Inside a robot's electronics drawer, a power board and an I/O module have to stand on edge, facing the drawer's middle. I need the part that holds them up from the tray, a 2 mm steel sheet.

Datum: the power board's centre lengthwise, rearward positive, and the tray's floor for heights. The board is 220 x 130 mm, centred at (0, 124), with M3 fixings at 0 and ±104 lengthwise and ±59 up; its solder side needs 6 mm of air. The I/O module is 70 x 110 mm, centred at (173, 127), with M4 threads in its back 40 mm above and below centre.

Behind your part, in the tray's side, are screws into the drawer's slide at (15, 34) and (245, 34), driven from the drawer's middle. The tray runs from -141 to 270, and the bay's mouth allows 205 mm of height. Both units weigh under 1 kg together. 500 a year.

A single flat sheet will do, because both units share one plane. I use 2 mm DC01, like the tray, so its foot can be welded to the floor and the two zinc-plated together.

It runs from -117 to 220 mm, which leaves 7 mm ahead of the board and 12 behind the module, and stands 196 mm high, 7 above the board's edge and 9 under the mouth's limit. Ending at 220 also leaves the rear slide screw free.

The front slide screw would be hidden, so there is a 60 x 30 mm window round it for the driver. Two more windows of that size lie in the same row. All three end 10 mm below the board.

Six 4.2 mm holes take pressed-in standoffs, 8 mm long from the back face, which give the 6 mm of air. The module is held by two M4 screws from behind. The blank is laser-cut and has no bends.

CAD program (CadQuery, mm):

```python
"""Board plate, drawn in the robot's coordinates: x runs rearward, y from this plate toward the drawer's middle, z up.

The brief's datum, the power board's centre lengthwise and the tray's floor, lies at x = -435, z = 58.
"""

import cadquery as cq

SHEET = 2
CLEAR = {2.5: 2.9, 3: 3.4, 3.5: 3.9, 4: 4.5, 5: 5.5, 6: 6.6, 8: 9, 10: 11, 12: 13.5}  # clearance holes, ISO 273
STANDOFF_HOLE = 4.2
SLIDE_Z = 92
TRAY_SCREWS = (-420, -190)
TRAY_Z = 56
BOARD_PLATE_Y = -146
POWER_BOARD_AT = (-435, 182)
POWER_BOARD_HOLES = [(x, y) for x in (-104, 0, 104) for y in (-59, 59)]
IO_AT = (-262, 185)


def along(y):
    """Workplane for side views (x, z); its normal points to -y."""
    return cq.Workplane("XZ", origin=(0, y, 0))


TRAY_FLOOR = TRAY_Z + SHEET
IO_SCREWS = [(IO_AT[0], IO_AT[1] + z) for z in (-40, 40)]

windows = (
    along(BOARD_PLATE_Y)
    .pushPoints([(TRAY_SCREWS[0], SLIDE_Z), (-310, SLIDE_Z), (-505, SLIDE_Z)])
    .rect(60, 30)
    .extrude(SHEET)
    .edges("|Y")
    .fillet(8)
)

plate = (
    along(BOARD_PLATE_Y)
    .polyline([(-552, TRAY_FLOOR), (-215, TRAY_FLOOR), (-215, 254), (-552, 254)])
    .close()
    .extrude(SHEET)
    .edges("|Y")
    .edges(">Z")
    .fillet(6)
    .cut(windows)
    .pushPoints([(POWER_BOARD_AT[0] + x, POWER_BOARD_AT[1] + z) for x, z in POWER_BOARD_HOLES])
    .circle(STANDOFF_HOLE / 2)
    .cutBlind(SHEET)
    .pushPoints(IO_SCREWS)
    .circle(CLEAR[4] / 2)
    .cutBlind(SHEET)
)

result = plate
```
